The spindle holds a bicycle's left pedal on its crank. Count z outward from the crank's face.

- Crank: aluminium 6061-T6, 13 mm thick, tapped 9/16 in x 20 TPI, left-hand.
- Inner bearing: 6800 (10 x 19 x 5 mm), from z = 13.
- Outer bearing: 686 (6 x 13 x 5 mm), from z = 60, held by an M5 lock nut that also sets the play.
- Pedal body: begins at z = 10; its bore narrows to 10.6 mm at z = 60.

Mechanics fit the pedal with a 15 mm spanner. A 100 kg rider stands on the pedal's middle, 1,000 N at z = 46. Water and salt get in. 20,000 a year.

The highest stress is at the inner bearing's shoulder, where the spindle drops to 10 mm: 1,000 × 33 = 33 N·m on 98 mm³ gives 336 MPa. That calls for steel, so it is 23MnB4, cold-headed, thread-rolled, hardened, coated with zinc flake, and then ground on the bearing seats.

That sum leaves out the shoulder's inner corner, which would start a fatigue crack if it were sharp. The corner therefore has a 0.3 mm radius, the most that the 6800's own corner clears. The peak is then about 2.1 × 336 = 700 MPa, below the 900 MPa at which the steel yields if hardened to class 10.9. Yield doesn't settle fatigue, though. In fatigue so small a corner counts about 1.8 times, so a rider who stands on the pedal at every turn swings it between 0 and 1.8 × 336 = 600 MPa. Ground steel of this class (1,040 MPa tensile, ±450 MPa in reversed bending) bears swings from 0 to about 630 MPa for good. That leaves almost no margin, and none for rust, so sample pedals with the rounded corner must pass the fatigue test of ISO 4210-8 before any are sold. The corner behind the collar has the same radius and bears less: 1,000 × 38 = 38 N·m on 170 mm³ gives 224 MPa, and a peak of about 2.4 × 224 = 540 MPa.

This steel rusts in salt water, hence the zinc-flake coat. Grinding takes it off the seats and the inner bearing's corner, so these are greased before the bearings go on.

A collar 8 mm long bears on the crank and carries a 15 mm hexagon for the spanner. If the hexagon ran right down to the crank, only 35 mm² of it would bear around the thread. Tightened to the usual 35 N·m, the thread pulls with about 12 kN, which would press the crank at about 350 MPa, and its aluminium yields at 275 MPa. The collar's first 2 mm therefore stay round at 18 mm: their 94 mm² bring the pressure down to 130 MPa, and the spanner keeps 6 mm of hexagon. Then come a 12 mm shoulder for the inner bearing, its 10 mm seat, and a taper to 8 mm that follows the falling moment and clears the pedal's bore.

The step to 6 mm lies at z = 59.5, half a millimetre short of the outer bearing. The bearing therefore never bottoms on it, and the nut sets the play. A small relief groove separates the seat from the M5 thread, which runs on to z = 73.

The part in OpenSCAD (millimetres):

```openscad
// Left pedal spindle.

$fn = 96;

PEDAL_THREAD = [14.29, 1.27];
INNER_BEARING = [10, 19, 13];  // bore, outside, place
OUTER_BEARING = [6, 13, 60];
BALL_WIDE = 5;
SPINDLE_FLATS = 15;
COLLAR_LONG = 8;
COLLAR_ROUND = 2;  // the round part bears on the crank, the rest is the hexagon
CORNER_R = 0.3;  // the most that the 6800's own corner clears
NECK_R = 2.24;
eps = 0.01;

// A round piece about z from its half section: radius, z.
module turned(profile) {
    rotate_extrude() polygon(profile);
}

// The filleted inner corner where a round of radius r rises from a shoulder at z.
function corner(r, z) = [
    for (a = [270:-15:180])
        [r + CORNER_R * (1 + cos(a)), z + CORNER_R * (1 + sin(a))]
];

INNER_END = INNER_BEARING[2] + BALL_WIDE;
OUTER_END = OUTER_BEARING[2] + BALL_WIDE;
STEP_Z = OUTER_BEARING[2] - 0.5;  // clear of the small bearing, so that the lock nut sets the play
NECK_Z = OUTER_END - 1.6;
SPINDLE = concat(
    [[0, -12], [PEDAL_THREAD[0] / 2, -12], [PEDAL_THREAD[0] / 2, 0], [9, 0], [9, COLLAR_LONG]],
    corner(6, COLLAR_LONG),
    [[6, INNER_BEARING[2]]],
    corner(INNER_BEARING[0] / 2, INNER_BEARING[2]),
    [[INNER_BEARING[0] / 2, INNER_END + 2], [4, STEP_Z],
     [OUTER_BEARING[0] / 2, STEP_Z], [OUTER_BEARING[0] / 2, NECK_Z],
     [NECK_R, NECK_Z], [NECK_R, NECK_Z + 0.8], [2.5, NECK_Z + 1], [2.5, OUTER_END + 8], [0, OUTER_END + 8]]
);

module around_flats() {
    translate([0, 0, COLLAR_ROUND])
        linear_extrude(COLLAR_LONG - COLLAR_ROUND + eps)
            difference() {
                circle(r = 10);
                circle(d = SPINDLE_FLATS / cos(30), $fn = 6);
            }
}

// Coated with zinc flake before the bearing seats are ground to these sizes
difference() {
    turned(SPINDLE);
    around_flats();
}
```
